A lobby robot gestures with hollow arms shaped like fins, and this is the outward half of the left one. Measure from the flat plane where the two halves meet, and from the point where the shoulder axis crosses it; the axis leans 11° from square to that plane. There the outline reaches 304 mm to the tip and 97 mm the other way, and is about 195 mm wide. A boss on the shoulder axis carries the arm; its round flange, 87 mm in diameter and centred square above that point, offers a flat face 39.35 mm above the plane for bonding. A round light 77.6 mm in diameter sits in the middle of that flange and must show. The worst load is 150 N at the tip in the direction of swing, when someone forces the arm against its stop. The surface is seen from close by and must look seamless. 200 a year.

Forced at the tip, the arm passes 150 N × 0.304 m = 45.6 N m to its boss. The skin meets the flange on a flat ring between 78.2 and 87 mm, 1,140 mm² in area. If this half took all of the torque, the glue would see about 1 MPa, so a bonded joint is enough and no screw shows.

The shape is a smooth swell, widest at the joint plane and without undercuts, so it lifts straight off a forming tool. Vacuum-formed ABS, routed and painted, suits 200 a year.

The wall is 2.5 mm. Above the flange and its 0.15 mm of glue, that puts the flat top 42 mm over the joint plane. From there the skin curves down to the edge all round, which stiffens it without ribs. The 78.2 mm hole leaves 0.3 mm round the light.

The model, in FreeCAD:

```python
"""Left fin outer."""

import FreeCAD as App
import Part
from FreeCAD import Vector
from math import cos, radians, sin

BOND = 0.15  # glue line
FIN_EDGE = [(-97, 6), (-52, -62), (40, -90), (150, -80), (262, -52), (304, -4), (268, 45), (160, 96), (40, 105), (-58, 78)]  # along the fin, rearward
FIN_CROWN = 42
FIN_WALL = 2.5
FIN_FLAT = 44
RING_D = 78


def loop(points):
    curve = Part.BSplineCurve()
    curve.interpolate(Points=points, PeriodicFlag=True, Parameters=[float(k) for k in range(len(points) + 1)])
    return Part.Wire([curve.toShape()])


def along(edge, t):
    """The point at a fraction of the edge's length."""
    return edge.valueAt(edge.getParameterByLength(t * edge.Length))


def smooth_loop(points, count=60):
    """The smooth closed curve through anticlockwise points."""
    curve = Part.BSplineCurve()
    curve.interpolate(Points=[Vector(x, y, 0) for x, y in 3 * points + points[:1]])
    edge = curve.toShape()
    return loop([along(edge, (1 + k / count) / 3) for k in range(count)])


def fin_crown(inset=0.0):
    """The fin's outer swell, from its edge to the flat round the light."""
    edge = smooth_loop(FIN_EDGE).Edges[0]
    first, last = radians(5), radians(82)

    def point(way, turn):
        p = along(edge, way % 1)
        flat = Vector(p).normalize() * FIN_FLAT
        inward = (cos(first) - cos(turn)) / (cos(first) - cos(last))
        rise = FIN_CROWN * (sin(turn) - sin(first)) / (sin(last) - sin(first))
        return p + (flat - p) * inward + Vector(0, 0, rise)

    sections = []
    for step in range(13):
        turn, points = first + (last - first) * step / 12, []
        for way in (k / 48 for k in range(48)):
            p = point(way, turn)
            normal = (point(way + 0.001, turn) - point(way - 0.001, turn)).cross(point(way, turn + 0.001) - p).normalize()
            if step == 0:
                normal = Vector(normal.x, normal.y, 0) * (1 / (1 - normal.z**2))
            elif step == 12:
                normal = Vector(normal.x, normal.y, 1)
            points.append(p - normal * inset)
        sections.append(loop(points))
    return Part.makeLoft(sections, True, False, False, 8)


def make_left_fin_outer():
    fin = fin_crown()
    fin = fin.cut(Part.makeBox(600, 400, 10 + BOND / 2, Vector(-200, -200, -10)))
    fin = fin.cut(fin_crown(FIN_WALL))
    return fin.cut(Part.makeCylinder(RING_D / 2 + 0.1, 2 * FIN_CROWN))


result = make_left_fin_outer()
Part.show(result)
```
